Two round connectors on a hosed-down motor each need a seal under their flange. The flange is 42 mm square and held by four M4 screws on a 30 mm square. It lands on machined aluminium with a wire passage of Ø30 under one connector and Ø32 under the other, and the same seal has to serve both. Tightened, the faces stand 0.4 mm apart. Case temperature reaches about 80 °C. At two per motor, 40,000 are used yearly.

NBR sheet stands water, oil and 80 °C, and a steel-rule die cuts the whole outline in one stroke. The sheet is 0.5 mm thick, so the 0.4 mm gap squeezes it by 20%.

The outside matches the 42 mm flange. The centre hole is Ø31, between the two passages, so one gasket fits both places. Screw holes of Ø4.5 clear the M4 threads. The narrowest strip, between a screw hole and the centre hole, is about 3.5 mm wide; it seals the passage from the screws and is wide enough not to tear when the blank is stripped from the die.

The model, in build123d:

```python
"""Gasket."""

from build123d import *

SOCKET_W = 42
SOCKET_PITCH = 30
SOCKET_HOLE = 4.5
SOCKET_EDGE = 0.5
GASKET_T = 0.5
PASSAGE_D = 31


def four_ways(points):
    """The points, and their copies at each quarter turn."""
    return [(x * c - y * s, x * s + y * c, *rest) for c, s in ((1, 0), (0, 1), (-1, 0), (0, -1)) for x, y, *rest in points]


SOCKET_SCREWS = four_ways([(SOCKET_PITCH / 2, SOCKET_PITCH / 2)])

with BuildPart() as gasket:
    with BuildSketch():
        RectangleRounded(SOCKET_W, SOCKET_W, 2 * SOCKET_EDGE)
        Circle(PASSAGE_D / 2, mode=Mode.SUBTRACT)
        with Locations(*SOCKET_SCREWS):
            Circle(SOCKET_HOLE / 2, mode=Mode.SUBTRACT)
    extrude(amount=GASKET_T)

result = gasket.part
```
